Design the shaft that spins a 300 mm wafer at up to 12,000 rpm and brings vacuum to its chuck.

Heights in mm from the upper bearing's top face:
- Upper bearing 6003 (bore 17): -10 to 0
- Loose sleeve: -52 to -10
- Lower bearing 6002 (bore 15): -61 to -52
- Lock nut M15 × 1: -69 to -61
- Belt pulley, bore 12: -101 to -73, set screw at -97
- Ceramic seal ring, 10 outside, 3 bore, 3 thick: running face at -106
- Fixed parts round it, bore 22.5 or more: 0 to 32
- Chuck's steel hub: seat at 42, bore 16 up to 55, slot 18 wide and 7 deep under the seat; M6 screw, bored 2.5 through for the vacuum, tip at 47.5

Sideways pull: off-centre wafer 61 N at 70, belt 430 N at -83. Peak torque 3.4 N m. Vacuum 60 kPa, with traces of photoresist, IPA, TMAH and dilute HF. Fifty a year.

Vacuum draws traces of liquid through the shaft, so it is stainless 316L, turned and gun-drilled 5 mm through. That bore is also the tapping size for the M6 thread at the top. Photoresist, IPA and TMAH leave 316L alone, but dilute HF slowly corrodes it: after work with HF, empty the vacuum line's trap, which holds only 40 ml, draw 20 ml of water and then air through the bore, and look for pitting whenever the chuck is off.

The diameters step down from 22 to 17, 15 and 12 mm, so bearings, sleeve, nut and pulley all go on from below. The nut clamps the stack against the 22 mm shoulder. The seats for bearings and pulley are ground in one holding, which keeps them concentric at 12,000 rpm.

The belt bends it most, at the 13.4 mm relief beside the lower bearing: 430 × 23 / 230 mm³ = 43 MPa.

The hub sits on a shoulder at 42 mm. Two flats drive it, and a nose of 15.96 mm centres it and carries an O-ring. A recess 2 mm deep in the tail takes the ceramic ring, which stands out by 1 mm. A small flat receives the pulley's set screw.

The part in CadQuery (millimetres):

```python
"""Spindle. The upper bearing's top face, the brief's zero, is at z = 239 here."""

import math
import cadquery as cq

K5, G6, SLIP = 0.005, 0.01, 0.04  # on a shaft's diameter: over, in a bearing; under, in a hub; under, where it slides or turns
CORD_GROOVE_W = 2.65
CORD_GROOVE = 1.6
NOSE_D = 16
NOSE_Z = 281
NOSE_TOP = 293.5
NOSE_SEAL_Z = 287.5
FLATS, FLATS_Z = 18, 274  # two flats under the nose drive the chuck; until they have entered, its screw doesn't reach the thread
SPINDLE_D, SPINDLE_BORE, TAIL_D, TAIL_Z = 22, 5, 12, 134
SEAT_D = 10
SEAT_SUNK = 2
SEAT_PLAY = 0.05
UPPER_BORE = 17
UPPER_W = 10
LOWER_BORE = 15
LOWER_BEARING_Z, UPPER_BEARING_Z = 178, 229
HOUSING_TOP = UPPER_BEARING_Z + UPPER_W
PULLEY_Z = 138
PULLEY_HUB_L, PULLEY_FLANGE_T, PULLEY_FACE = 8, 1.5, 17
PULLEY_L = PULLEY_HUB_L + 2 * PULLEY_FLANGE_T + PULLEY_FACE
SPINDLE_SEATS = [  # ground: diameter, from and to; a run-out 2 wide follows each
    (TAIL_D - G6, TAIL_Z + 0.5, PULLEY_Z + PULLEY_L - 2),
    (LOWER_BORE + K5, LOWER_BEARING_Z + 1, UPPER_BEARING_Z - 1.5),
    (UPPER_BORE + K5, UPPER_BEARING_Z + 1.5, HOUSING_TOP - 2),
]


def groove(d, z, width):
    """A ring that leaves diameter d, from z upwards."""
    return cq.Workplane("XY", origin=(0, 0, z)).circle(SPINDLE_D).circle(d / 2).extrude(width)


def male_thread(d, pitch, tip, shoulder):
    """Corners (r, z) of a turned thread, from the 45 degree chamfer at its tip to the relief at its shoulder."""
    way, deep, relief = math.copysign(1, shoulder - tip), round(0.75 * pitch, 1), round(4 * pitch) / 2
    return [(d / 2 - deep, tip), (d / 2, tip + way * deep), (d / 2, shoulder - way * relief), (d / 2 - deep, shoulder - way * relief), (d / 2 - deep, shoulder)]


nose, bore, pulley_top = (NOSE_D - SLIP) / 2, SPINDLE_BORE / 2, PULLEY_Z + PULLEY_L
(tail, tail_z), (lower, lower_z), (upper, upper_z) = [(d / 2, low) for d, low, _ in SPINDLE_SEATS]
spindle = (
    cq.Workplane("XZ")
    .polyline([
        (bore, TAIL_Z), (tail - 0.15, TAIL_Z), (tail, tail_z), (tail, pulley_top), *male_thread(LOWER_BORE, 1, pulley_top, lower_z),
        (lower, lower_z), (lower, upper_z - 1), (upper - 0.4, upper_z - 1), (upper, upper_z), (upper, HOUSING_TOP), (SPINDLE_D / 2, HOUSING_TOP),
        (SPINDLE_D / 2, NOSE_Z), (nose, NOSE_Z), (nose, NOSE_TOP - 1), (nose - 0.5, NOSE_TOP), (bore, NOSE_TOP),
    ])
    .close()
    .revolve(360, (0, 0, 0), (0, 1, 0))
)
for d, _, high in SPINDLE_SEATS:
    spindle = spindle.cut(groove(round(d) - 0.4, high, 2))
spindle = spindle.cut(groove(NOSE_D - 2 * CORD_GROOVE, NOSE_SEAL_Z - CORD_GROOVE_W / 2, CORD_GROOVE_W))

thread_hole = cq.Workplane("XY", origin=(0, 0, NOSE_TOP)).circle(6 / 2).extrude(-14)
tail_seat = cq.Workplane("XY", origin=(0, 0, TAIL_Z)).circle((SEAT_D + SEAT_PLAY) / 2).extrude(SEAT_SUNK)
flats = (
    cq.Workplane("XY", origin=(0, 0, FLATS_Z - 1))
    .rarray(1, FLATS - SLIP + SPINDLE_D, 1, 2)
    .rect(2 * SPINDLE_D, SPINDLE_D)
    .extrude(NOSE_Z - FLATS_Z + 1)
)
# flat for the pulley's screw
screw_flat = (
    cq.Workplane("XY", origin=(0, 0, PULLEY_Z))
    .center(0.5 - TAIL_D, 0)
    .rect(TAIL_D, 2 * TAIL_D)
    .extrude(PULLEY_HUB_L)
)

result = spindle.cut(thread_hole).cut(tail_seat).cut(flats).cut(screw_flat)
```
